Positions run from the shaft's front end.

- Rotor shaft of a robot joint: 3,630 rpm, 5.2 N m peak.
- A cable tube, 25.4 mm outside, passes through it at another speed. Its bearing, 32 mm outside and 4 mm wide, sits inside the shaft at 124 to 128.
- Seals: on 38 mm at 0.5 to 4.5; on 40 mm at 39 to 43.
- Wave generator: 38 mm bore, 7 to 21, key 4 × 4 × 12 centred at 14, circlip 1.75 thick in front.
- Ball bearings, 40 mm bore: 45.5 to 52.5, with a 1.5 mm snap ring in front, and 97 to 104.
- A fixed ring of 48.9 mm bore surrounds the shaft at 52.5 to 54.
- Rotor: 44 mm bore, bonded, 63.5 to 89.5.
- Brake disc: 38 mm bore, from 106.5, same key centred at 113.5. It must slide 1 mm forward. 5 N m.
- Encoder ring: screws on at the rear end, M38 × 0.5.
- 1,200 a year.

The tube inside and the bearings outside leave a thin wall, so I use 42CrMo4, turned from hollow bar with a 30 mm bore. Under the keyseats 1.5 mm remains. That is enough: 5.2 N m at 19 mm radius is only 274 N on a key.

The diameters step up to a 47 mm shoulder, so wave generator and front bearing go on from the front, rotor and rear bearing from behind. The rotor stops against that shoulder. Its seat is 43.94 mm, which leaves 0.03 mm a side for adhesive.

Both journals are ground to 40.01 mm, a light press for the bearings. The front one sits between a 43 mm collar, which clears the fixed ring, and a snap-ring groove. The seal tracks should be induction-hardened by a contractor against the lips' wear.

The rear journal ends 1 mm short of the brake's hub. If the disc sat on that step, it could not move forward and only one face would brake. The tail is bored 31.99 mm to grip the tube's bearing.

The part in build123d (millimetres):

```python
"""Large motor shaft. Its front end lies at z = 17.5, and z runs toward its rear end."""

import math
from dataclasses import dataclass
from build123d import *

FIT = 0.02  # a side, off every turned pilot
SPIGOT_FIT, TUBE_FIT = 0.06, 0.03  # a side, off the spigots between the links, and off those in the tubes
GRIP = 0.005  # a side, on the one pressed ring of each ball bearing, and on a motor's front flange in its case
BOND = 0.03  # a side, for adhesive
LEAD = 0.5  # lead-in chamfer
TURNING_GAP = 0.5
RIM_SLANT = 21
RIM_SLOPE = math.tan(math.radians(RIM_SLANT))
CAP_TAB = 3
SKIM = 0.6  # a side, milled out of a cored bore where something must fit or pass
BRAKE_BOSS = 6
BRAKE_FLOAT = 1  # between the shaft's shoulder and the brake disc, which slides on its key until both its faces grip
SEAL_WIDTH = 4
BEARING_WIDTH = 7
REAR_WALL = 9.5
TAIL_BEARING_WIDTH = 4
RING_GAP = 1.5
TUBE_FLANGE = 3
RING_HUB = 5.5
RING_LIP = 1
RING_THREAD = 2.5
BOARD = 1.6
CONTROL_LEAD = 2.6
CUSHION = 4
CONNECTORS = {"Large bus": (15.5, 8.2, 18.2, 8), "Small bus": (10.2, 5.2, 9, 6), "Control": (10, 4.8, 6, 2), "Tool bus": (12, 4.8, 6, 2),
              "Large motor": (21, 8, 13, 9), "Small motor": (12, 5.2, 9, 5), "Two-pole": (6, 4.5, 5, 1.5), "Signal": (9.5, 4, 3.5, 1.2)}
PRESSED = -0.02


@dataclass(frozen=True)
class Spigot:
    """The end of a link that enters an output flange or a tube, and takes its ring of radial screws"""
    radius: float
    bore: float
    length: float
    screw: int
    screw_length: int
    screws: int
    dowel: int
    dowel_radius: float
    screw_at: float
    peg: bool = False

    fit = property(lambda p: TUBE_FIT if p.peg else SPIGOT_FIT)
    relief = property(lambda p: p.screw - 0.5 if p.dowel else 0)  # so deep it is bored out over the screw heads in an output flange


@dataclass(frozen=True)
class Bus:
    """One size of the harness's plugs and ties"""
    name: str
    core: float  # a power core, over its insulation
    pitch: float  # from core to core
    beside: float  # from their middle to the control lead, under a tie

    kind = property(lambda b: b.name + " bus")
    plug_axis = property(lambda b: CONNECTORS[b.kind][1] / 2)  # of the lying plug, above its board
    thickest_lead = property(lambda b: max(b.core, CONTROL_LEAD))


LARGE_BUS = Bus("Large", core=3.6, pitch=7.2, beside=13.25)  # 4 mm2


@dataclass(frozen=True)
class Tail:
    """Shaft, brake, encoders and board: one set for the three big joints and one for the wrist"""
    name: str
    bearing: str
    tail_bearing: str
    journal: float  # radii from here on
    bearing_outside: float
    seat: float
    shaft_bore: float
    tail_bearing_outside: float
    seal: float
    tube: float
    tube_bore: float
    brake: float
    posts: float
    ring: float
    board: float
    board_hole: float
    sockets: float
    key: int  # widths and lengths from here on
    key_length: int
    key_depth: float
    circlip: float
    circlip_groove: float
    circlip_depth: float
    snap: tuple  # the front bearing's two snap rings: thickness, radial width, groove's width, groove's depth
    brake_height: float
    brake_screw: int
    board_post: int
    motor_lead: float
    lead_run: float  # the radius at which the motor's leads lie round the brake
    bus: Bus  # toward the cable tube; toward the branch every board has the large one
    branch: tuple  # that side's direction, its middle's distance from the axis, and the backs of its bus socket and control socket

    motor = property(lambda t: t.name + " motor")
    tube_pilot = property(lambda t: t.tube + 0.5)
    branch_tie = property(lambda t: t.branch[2] + sum(CONNECTORS[LARGE_BUS.kind][2:]) + CUSHION / 2 + 0.5)


@dataclass(frozen=True)
class Size:
    """One size of joint. Its z runs from the face of the driven link toward the cap, and its branch points along +x."""
    name: str
    tail: Tail
    spigot: Spigot
    radius: float
    wall: float
    height: float  # of the branch's axis
    band: float
    rim: float  # middle of the slanted rim, above the branch's axis
    crown: float  # top of the cap, above the branch's axis
    blend: float
    floor: float  # thickness of the output flange's floor
    gear: float  # radii of the reducer: outside, circular spline, teeth, raceway, and its two bolt circles
    spline: float
    teeth: float
    raceway: float
    gear_bolts: float
    spline_bolts: float
    spline_width: float
    raceway_width: float
    hat_width: float
    screw: int
    gear_screws: int
    gear_screw_length: int
    spline_screws: int
    spline_screw_length: int
    dowel_length: int
    flange: float  # thickness of the front flange and of the motor case's flange
    ledge: float  # thickness of the housing's ledge
    stator: float  # radii of the motor: outside, air gap, rotor's bore, case
    air_gap: float
    rotor_bore: float
    case: float
    stack: float
    end_turns: float

    mouth = property(lambda s: s.band + TURNING_GAP)
    seat = property(lambda s: s.gear + SPIGOT_FIT - FIT)
    hat_bore = property(lambda s: s.raceway - 0.5)
    wiper = property(lambda s: (s.gear - 3, s.gear + 1))  # the lip seal in the turning gap: its track and its seat
    dowel = property(lambda s: s.screw + 1)  # through reducer, motor and ledge
    cap_pilot = property(lambda s: s.radius - s.wall + SKIM)
    z_floor = property(lambda s: s.spigot.length + 0.5)
    z_gear = property(lambda s: s.z_floor + s.floor)
    z_hub = property(lambda s: s.z_gear - 13)
    z_tube = property(lambda s: s.z_hub - TUBE_FLANGE)
    z_shaft = property(lambda s: s.z_gear - 6.5)
    z_hub_end = property(lambda s: s.z_shaft - 0.8)
    z_cam = property(lambda s: s.z_gear + 0.5)
    z_cam_end = property(lambda s: s.z_cam + s.tail.key_length + 2)
    z_raceway = property(lambda s: s.z_gear + s.spline_width)
    z_hat = property(lambda s: s.z_raceway + s.raceway_width)
    z_front = property(lambda s: s.z_hat + s.hat_width)
    z_case = property(lambda s: s.z_front + s.flange)
    z_ledge = property(lambda s: s.z_case + s.flange)
    z_dowel = property(lambda s: s.z_hat + 0.5)
    z_collar = property(lambda s: s.z_case - 2)
    z_front_bearing = property(lambda s: s.z_collar - BEARING_WIDTH)
    z_front_seal = property(lambda s: s.z_front_bearing - 2.5 - SEAL_WIDTH)
    z_stack = property(lambda s: s.z_case + 3 + s.end_turns)
    z_wall = property(lambda s: s.z_stack + s.stack + s.end_turns + 1.5)
    z_brake = property(lambda s: s.z_wall + REAR_WALL)
    z_brake_end = property(lambda s: s.z_brake + s.tail.brake_height)
    z_head = property(lambda s: s.z_brake_end + BRAKE_BOSS)
    z_shaft_end = property(lambda s: s.z_head - RING_GAP - RING_LIP)
    z_output_ring = property(lambda s: s.z_head + BOARD + RING_GAP)
    z_tube_end = property(lambda s: s.z_output_ring + RING_HUB)
    z_board = property(lambda s: s.z_brake_end + s.tail.board_post)
    z_lead = property(lambda s: s.z_wall - 1.5)
    z_wiper = property(lambda s: s.z_gear - SEAL_WIDTH / 2)
    lead = property(lambda s: min(s.tail.sockets, s.stator - 4))
    z_rim = property(lambda s: s.height + s.rim)
    z_cap_pilot = property(lambda s: round(s.z_rim - s.cap_pilot * RIM_SLOPE) - CAP_TAB - 2)
    z_top = property(lambda s: s.height + s.crown)


LARGE_SPIGOT = Spigot(radius=65, bore=55, length=15.5, screw=6, screw_length=16, screws=12, dowel=4, dowel_radius=60, screw_at=8.25)
LARGE_TAIL = Tail("Large", "6808", "6705", journal=20, bearing_outside=26, seat=19, shaft_bore=15, tail_bearing_outside=16, seal=24, tube=12.5, tube_bore=10.5,
                  brake=38, posts=34, ring=27, board=47, board_hole=10, sockets=42, key=4, key_length=12, key_depth=2.5,
                  circlip=1.75, circlip_groove=1.85, circlip_depth=1, snap=(1.5, 2.3, 1.6, 0.75),
                  brake_height=18, brake_screw=25, board_post=22, motor_lead=2.3, lead_run=47.5, bus=LARGE_BUS, branch=(0, 1.35, 10.75, 10.75))
LARGE = Size("Large", LARGE_TAIL, LARGE_SPIGOT, radius=74, wall=5, height=99, band=17.5, rim=56, crown=94, blend=7, floor=8,
             gear=71, spline=55, teeth=41.5, raceway=57, gear_bolts=66, spline_bolts=50, spline_width=14, raceway_width=24, hat_width=4,
             screw=5, gear_screws=12, gear_screw_length=50, spline_screws=16, spline_screw_length=30, dowel_length=20, flange=6, ledge=11,
             stator=52, air_gap=31, rotor_bore=22, case=56, stack=26, end_turns=6)


def chamfered(corners):
    """The points of an outline; a corner given as (a, b, size) is chamfered."""
    points = []
    for k, (a, b, *size) in enumerate(corners):
        for other in (corners[k - 1], corners[(k + 1) % len(corners)]) if size else ():
            share = size[0] / math.dist((a, b), other[:2])
            points.append((a + (other[0] - a) * share, b + (other[1] - b) * share))
        if not size:
            points.append((a, b))
    return points


def section(corners, plane=Plane.XZ):
    """A sketch of an outline; on the XZ plane its points are (radius, z), to be revolved."""
    with BuildSketch(plane) as sketch:
        Polygon(*chamfered(corners), align=None)
    return sketch.sketch


def ring(inside, outside, start, end):
    return [(inside, start), (outside, start), (outside, end), (inside, end)]


def threaded_end(pilot, radius, z):
    """The end of a shaft or tube that an encoder ring screws onto: its pilot, and its fine thread with run-out."""
    return [(pilot, z - RING_THREAD - 1.4), (radius - BOND, z - RING_THREAD - 1), (radius - BOND, z, 0.3)]


def motor_shaft_section(s):
    """The two grooves are cut afterwards."""
    t, seat, journal, rotor = s.tail, s.tail.seat - 0.01, s.tail.journal + GRIP, s.rotor_bore - BOND
    bore, z_bore, edge = t.tail_bearing_outside - GRIP, s.z_shaft_end - TAIL_BEARING_WIDTH, (t.journal - t.seat) / 5
    return [(t.shaft_bore, s.z_shaft, 0.3), (seat, s.z_shaft, LEAD), (seat, s.z_cam_end), (journal, s.z_cam_end, edge), (journal, s.z_collar),
            (t.journal + 1.5, s.z_collar), (t.journal + 1.5, s.z_case + 2), (s.rotor_bore + 1.5, s.z_case + 3.5), (s.rotor_bore + 1.5, s.z_stack),
            (rotor, s.z_stack), (rotor, s.z_stack + s.stack + 0.5), (t.journal + 1, s.z_stack + s.stack + 2), (t.journal + 1, s.z_wall),
            (journal, s.z_wall), (journal, s.z_brake - BRAKE_FLOAT, edge), (seat, s.z_brake - BRAKE_FLOAT), *threaded_end(seat, t.seat, s.z_shaft_end),
            (bore, s.z_shaft_end, 0.3), (bore, z_bore), (t.shaft_bore, z_bore)]


def shaft_grooves(s):
    """Floor radius, start and end: for the wave generator's circlip, DIN 471, and for the front bearing's snap ring."""
    t, (_, _, width, depth) = s.tail, s.tail.snap
    return [(t.seat - t.circlip_depth, s.z_cam - t.circlip_groove, s.z_cam), (t.journal - depth, s.z_front_bearing - width, s.z_front_bearing)]


def keyseats(s):
    """Middles of the keyseats of wave generator and brake, which are DIN 6885 A."""
    return [z + 1 + s.tail.key_length / 2 for z in (s.z_cam, s.z_brake)]


s = LARGE

t = s.tail
with BuildPart() as shaft:
    revolve(section(motor_shaft_section(s)), Axis.Z)
    for floor, start, end in shaft_grooves(s):
        revolve(section(ring(floor, t.journal + 1, start, end)), Axis.Z, mode=Mode.SUBTRACT)
    with BuildSketch(Plane.YZ.offset(t.seat - t.key_depth)):
        with Locations(*[(0, z) for z in keyseats(s)]):
            SlotOverall(t.key_length, t.key + PRESSED, rotation=90)
    extrude(amount=t.key, mode=Mode.SUBTRACT)

result = shaft.part
```
